The force probe of a cell stretcher is swung aside and tilted by hand. This part lies between the fixed arm and the tilting tool plate.

Datum: swivel axis and the arm's top face; x toward the tool, z up.

- Arm: 28 mm wide and 5.5 mm thick, with an end rounded to 14 mm about the axis. M4 thread on the axis; M2.5 thread at (0, -9.3).
- A knob with a 4.96 mm shoulder clamps from above through a 0.5 mm washer. The shoulder reaches 5.8 mm below the knob.
- A fixed M2.5 screw at (0, -9.3) must end the swing at 0 and 90°, clockwise from above.
- Tilt axis: along y at x = 19, z = -3.05. The tool plate's ear fills y = -14 to -5 and is 5.5 mm thick. Beside it the plate has a straight edge 3.26 mm from the axis.
- Tilt screw: 3 mm shoulder reaching 2.5 mm past the ear, then 5 mm of M2.5.
- Tilt must end at 33° and 57° below horizontal.
- Tool: 2.5 N, 57 mm beyond the tilt axis.
- 30 a year.

Two axes at right angles and two sets of stops go into one milled piece of 6061-T6, so the tilt needs no separate stop that could work loose.

The plate is 5.5 mm thick, or 6 mm with the washer, so the knob's 5.8 mm shoulder ends 0.2 mm above the arm; the knob clamps instead of bottoming. Its 5 mm bore leaves 0.04 mm of play. A curved slot, 2.7 mm wide at 9.3 mm radius, runs through 90° round the fixed screw, and its ends stop the swing.

The tilt axis lies below the plate, so a tongue hangs down in front of the arm. It starts at x = 14.6 and clears the rounded end by 0.6 mm. It is 19 mm wide, which leaves the ear its 9 mm. A 3 mm recess, 3 mm deep, takes the shoulder without letting it bottom. Behind it comes the M2.5 thread.

The tongue's nose has two flats, 1.3 mm long and 12° either side of the 45° position. The tool plate's straight edge lands on one at each end of the tilt.

The part in build123d (millimetres):

```python
"""Probe swivel."""

import math
from build123d import *

PITCH = {1.6: 0.35, 2: 0.4, 2.5: 0.45, 3: 0.5, 4: 0.7}
ARM_W = 28
ARM_T = 5.5
RING_R = 9.3
SWIVEL_RANGE = 90
SWIVEL_SLOT = 2.7
SWIVEL_END = 20.5
PIVOT_D = 5
HINGE_X, HINGE_Z, EAR_W, TONGUE_X, TONGUE_R, BEVEL_X = 19, -3.05, 9, 14.6, 4.1, 13.5
TILT, TILT_RANGE = 45, 12
HINGE_D = 3
HINGE_RECESS = 3
HINGE_TAP = 8.5
EAR_R = ARM_T / 2
STOP_FLAT = 1.3  # the two flats on the tongue's nose that end the tilt
UP = (0, 0, 1)
ON_FLOOR = (Align.CENTER, Align.CENTER, Align.MIN)


def rod(points, way, d, length, mode=Mode.ADD):
    with Locations(*[Plane(p, z_dir=way) for p in points]):
        Cylinder(d / 2, length, align=ON_FLOOR, mode=mode)


def drill(points, way, d, depth):
    rod(points, way, d, depth, Mode.SUBTRACT)


def tap(points, way, d, depth):
    """A blind thread, and the core hole that runs on under it."""
    drill(points, way, d, depth)
    drill(points, way, d - PITCH[d], depth + 2 * PITCH[d])


def on_slope(along, above):
    """x and z on the swivel of a point of the tilt plate as set."""
    c, s = math.cos(math.radians(TILT)), math.sin(math.radians(TILT))
    return HINGE_X + along * c + above * s, HINGE_Z - along * s + above * c


front = -1

half, nose = ARM_W / 2, on_slope(EAR_R, EAR_R)
under = (TONGUE_X, on_slope(0, -EAR_R)[1] + (on_slope(0, -EAR_R)[0] - TONGUE_X) * math.tan(math.radians(TILT)))
crest = (EAR_R + STOP_FLAT * math.sin(math.radians(TILT_RANGE)), EAR_R - STOP_FLAT * math.cos(math.radians(TILT_RANGE)))
with BuildPart() as swivel:
    with BuildSketch():
        Circle(half)
        with Locations((SWIVEL_END / 2, 0)):
            Rectangle(SWIVEL_END, ARM_W)
    extrude(amount=ARM_T)
    with BuildSketch(Plane.XZ.offset(front * half)) as tongue:
        Polygon((TONGUE_X, ARM_T), under, on_slope(EAR_R, -EAR_R), on_slope(crest[0], -crest[1]), on_slope(*crest), nose, (SWIVEL_END, 0), (SWIVEL_END, ARM_T), align=None)
        fillet(tongue.vertices().sort_by_distance((SWIVEL_END, 0))[0], TONGUE_R)
    extrude(amount=ARM_W - EAR_W, dir=(0, front, 0))
    if front > 0:
        with BuildSketch(Plane.XZ):
            Polygon(nose, (nose[0], ARM_T), (BEVEL_X, ARM_T), align=None)
        extrude(amount=half, both=True, mode=Mode.SUBTRACT)
    drill([(0, 0, 0)], UP, PIVOT_D, ARM_T)
    with BuildSketch():
        with BuildLine(mode=Mode.PRIVATE) as path:
            CenterArc((0, 0), RING_R, 0, front * SWIVEL_RANGE)
        SlotArc(path.line.edges()[0], SWIVEL_SLOT)
    extrude(amount=ARM_T, dir=UP, mode=Mode.SUBTRACT)
    hinge = [(HINGE_X, front * (half - EAR_W), HINGE_Z)]
    drill(hinge, (0, -front, 0), HINGE_D, HINGE_RECESS)
    tap(hinge, (0, -front, 0), 2.5, HINGE_TAP)

result = swivel.part
```
